A drone's camera plate is propped at its chosen angle by two flat slotted stays, and each stay end is clamped by an M4 screw to a block of this kind. Taking the point on the seat midway between two M3 screws as datum, these come up through a 3 mm plate 10 mm to each side along the plate, the stay's inner face lies 6 mm outboard, and the M4 axis crosses 5 mm above the seat. The stay is 11 mm wide and pulls or pushes with 50 N, the screw clamps with about 2.5 kN, and with the camera level a second block's axis comes within 12.3 mm of this one. One shape has to serve all four places, 1,200 a year.

Clamping matters far more than the 50 N in the stay: 2.5 kN has to be held by a thread in a small block. Aluminium 6061 milled from bar does this, where a plastic thread would creep. The M4 hole is tapped right through the 10 mm width, and the screw engages about 2 diameters of it.

The seat is a low foot 28 mm long and 4.5 mm high, with a tapped M3 hole near each end and 2.5 mm of wall beyond it. A round-topped lug rises in the middle. Its 5 mm radius leaves 2.3 mm between two blocks when the camera is level.

The lug's outer face is flush with the foot, 6 mm from the screw line, and makes one flat for the stay. The block is symmetrical end to end, so the same piece fits left and right, upright or inverted. It is anodised black.

The part in FreeCAD (millimetres):

```python
"""Stay block."""

import FreeCAD as App
import Part
from FreeCAD import Vector

BLOCK_PITCH, BLOCK_FOOT, LUG_R = 20, 4.5, 5
HINGE_W = 8
STAY_BLOCK_H, STAY_BLOCK_X, STAY_BLOCK_W, STAY_X = 5, 31, 10, 37
BLOCK_L, BLOCK_R = BLOCK_PITCH + HINGE_W, 3.9


def lug(height, x):
    """The round-topped upright of a block, on the plane at x."""
    bottom_left, bottom_right = Vector(x, -LUG_R, 0), Vector(x, LUG_R, 0)
    top_left, top_right = Vector(x, -LUG_R, height), Vector(x, LUG_R, height)
    return Part.Face(Part.Wire([
        Part.LineSegment(bottom_left, bottom_right).toShape(),
        Part.LineSegment(bottom_right, top_right).toShape(),
        Part.Arc(top_right, Vector(x, 0, height + LUG_R), top_left).toShape(),
        Part.LineSegment(top_left, bottom_left).toShape(),
    ]))


back = STAY_X - STAY_BLOCK_X - STAY_BLOCK_W
block = Part.makeBox(STAY_BLOCK_W, BLOCK_L, BLOCK_FOOT, Vector(back, -BLOCK_L / 2, 0))
corners = [e for e in block.Edges if abs(e.Vertexes[0].Z - e.Vertexes[1].Z) > 1]
block = block.makeFillet(BLOCK_R, corners)
block = block.fuse(lug(STAY_BLOCK_H, back).extrude(Vector(STAY_BLOCK_W, 0, 0))).removeSplitter()
for y in (-BLOCK_PITCH / 2, BLOCK_PITCH / 2):
    block = block.cut(Part.makeCylinder(3 / 2, BLOCK_FOOT + 2, Vector(0, y, -1)))  # M3
block = block.cut(
    Part.makeCylinder(4 / 2, STAY_BLOCK_W + 2, Vector(back - 1, 0, STAY_BLOCK_H), Vector(1, 0, 0))
)  # M4

result = block
Part.show(result)
```
